Round each of a freezer's two door openings, a frame separates the cold metal liner from the painted steel front; this part is an upright side of that frame, 6,000 a year. Measured inward from the edge of the 0.8 mm front sheet and back from its face, the liner's room face lies 30 mm in, its front edge 25 mm back, and the clear opening starts 40 mm in; the hole in the front sheet is 614 x 1620 mm, and each end meets the frame's top or bottom side at a square corner. The liner slides in from behind, liquid foam must not leak past either sheet, a heating cable behind the front sheet leaves 11 mm from its edge, and the part sees -30 °C on one side, room air on the other, and ethanol wipes.

The frame must bridge 25 mm between cold liner and warm front without carrying much heat. PVC conducts about 0.17 W/m·K, against some 15 for stainless steel, and a hollow section leaves little of it in the path. The section is the same all along, so it is extruded, with even 2 mm walls round a 40 x 25 mm box.

A lip 5 mm wide lies behind the front sheet, so the faces finish flush and the foam presses the lip against the steel. It stays 6 mm short of the heating cable.

At the back, a 10 mm tongue overlaps the liner on the room side and gives the sealant a broad joint. Its tip is thinned from 2 to 1 mm on the liner's side, which guides the liner as it slides in.

Both ends are sawn at 45°, so the corners can be welded and the hollow closed. The length is 1620 mm at the sheet's edge and 1540 mm at the opening. Turned end over end, the same piece fits either side.

The part in OpenSCAD (millimetres):

```openscad
// Long breaker.

$fn = 96;

SKIN = 0.8;
BAY = 367;
OPEN_W = 534;
OPEN_H = 1540;
BREAKER_W = 40;
BREAKER_D = 25;
BREAKER_LIP = 5;
JAMB = BAY + OPEN_W / 2 + BREAKER_W;
REACH = OPEN_H / 2 + BREAKER_W;
WALL = 644;
PROFILE_T = 2;
eps = 1;

// laps the liner all round, bedded in sealant
SPIGOT = [for (p = [[PROFILE_T, 0], [PROFILE_T, 10], [1, 10], [0, 8], [0, 0]])
    [JAMB - WALL + p[0], BREAKER_D + p[1]]];

length = 2 * REACH;

module section() {
    difference() {
        polygon([
            [0, 0], [BREAKER_W, 0], [BREAKER_W, BREAKER_D],
            each SPIGOT,
            [0, BREAKER_D], [0, SKIN + PROFILE_T],
            [-BREAKER_LIP, SKIN + PROFILE_T], [-BREAKER_LIP, SKIN], [0, SKIN]
        ]);
        translate([PROFILE_T, PROFILE_T])
            square([BREAKER_W - 2 * PROFILE_T, BREAKER_D - 2 * PROFILE_T]);
    }
}

// side view of the bar between its two 45 degree mitres
module mitres() {
    x0 = -BREAKER_LIP - eps;
    x1 = BREAKER_W + eps;
    rotate([90, 0, 0])
        linear_extrude(height = 4 * BREAKER_D, center = true)
            polygon([
                [x0, -length / 2 + x0], [x1, -length / 2 + x1],
                [x1, length / 2 - x1], [x0, length / 2 - x0]
            ]);
}

intersection() {
    linear_extrude(height = length + 2 * BREAKER_W, center = true)
        section();
    mitres();
}
```
